Two small cameras behind a robot's plastic face judge distance by comparing their pictures. This part carries both and keeps them aligned with each other.

- Datum: midway between two screw posts on the face, 154 mm apart, on their flat ends. The screws are 2.9 mm with 5.5 mm heads.
- Camera axes: 56.5 mm to each side and 10 mm above the datum, parallel, square to the post ends.
- Each camera has a flat back, 20 wide x 16 high, centred on its axis and lying in the plane of the post ends. A 2.5 mm lead leaves from the middle of the back.
- Distance and angle between the cameras must hold as the face warms by 20 °C.
- Indoor use; 3,000 a year.

What matters is that two flat seats stay in one plane and 113 mm apart. A flat aluminium bar holds the distance: over 20 °C it grows 113 x 23e-6 x 20 = 0.05 mm, about a quarter to a third of what ABS would.

The angle is less sure. The face is ABS, and its posts spread by about 154 x (80 - 23)e-6 x 20 = 0.18 mm more than the bar. The screw holes leave 0.2 mm round each screw, enough for the 0.09 mm at each end, but tight heads grip the bar until it slips, and till then the posts bend it and turn the cameras apart. How far they turn is still to be measured on a warmed face.

So the screws mustn't stay tight. Each is driven home and then turned back an eighth of a turn, which at their pitch of 1.1 mm lifts the head by 0.14 mm, and a dab of neutral-cure silicone over head and bar keeps it there and stops any rattle. The bar can then slide as the posts spread, and what play it has moves both cameras together.

The bar is 166 x 24 x 3 mm, laser cut from 5052-H32 sheet and tumbled to take off the edges. As it is flat, it needs no die and no bending, and both cameras share the sheet's own face.

Its height takes in the screws, 6 mm below the middle, and the full 16 mm of the camera backs, which end level with its top edge. The cameras are glued on. A 10 mm hole behind each lets its lead out to the rear. The screw holes are 3.3 mm, and leave 6 mm from their centres to the ends.

The model, in CadQuery:

```python
"""Camera bar: x to the robot's right, y up, z to the rear from the plane of the post ends.

The origin is the bar's middle, 6 mm above the datum. The heights 283, 289 and 293 are from the floor under the robot.
"""

import cadquery as cq

SHELL_WALL = 3.0
CLEAR = 3.3
SIDES = (1, -1)  # right, left


def pairs(*places):
    return [(s * u, *rest) for u, *rest in places for s in SIDES]


LENS_AT = (56.5, 293)
CAMERA_SCREWS = pairs((77, 283))


def make_camera_bar():
    return (
        cq.Workplane("XY")
        .rect(2 * CAMERA_SCREWS[0][0] + 12, 24)
        .extrude(SHELL_WALL)
        .edges("|Z")
        .fillet(3)
        .cut(
            cq.Workplane("XY")
            .pushPoints([(x, z - 289) for x, z in CAMERA_SCREWS])
            .circle(CLEAR / 2)
            .extrude(SHELL_WALL)
        )
        .cut(
            cq.Workplane("XY")
            .pushPoints(pairs((LENS_AT[0], LENS_AT[1] - 289)))
            .circle(5)
            .extrude(SHELL_WALL)
        )
    )


result = make_camera_bar()
```
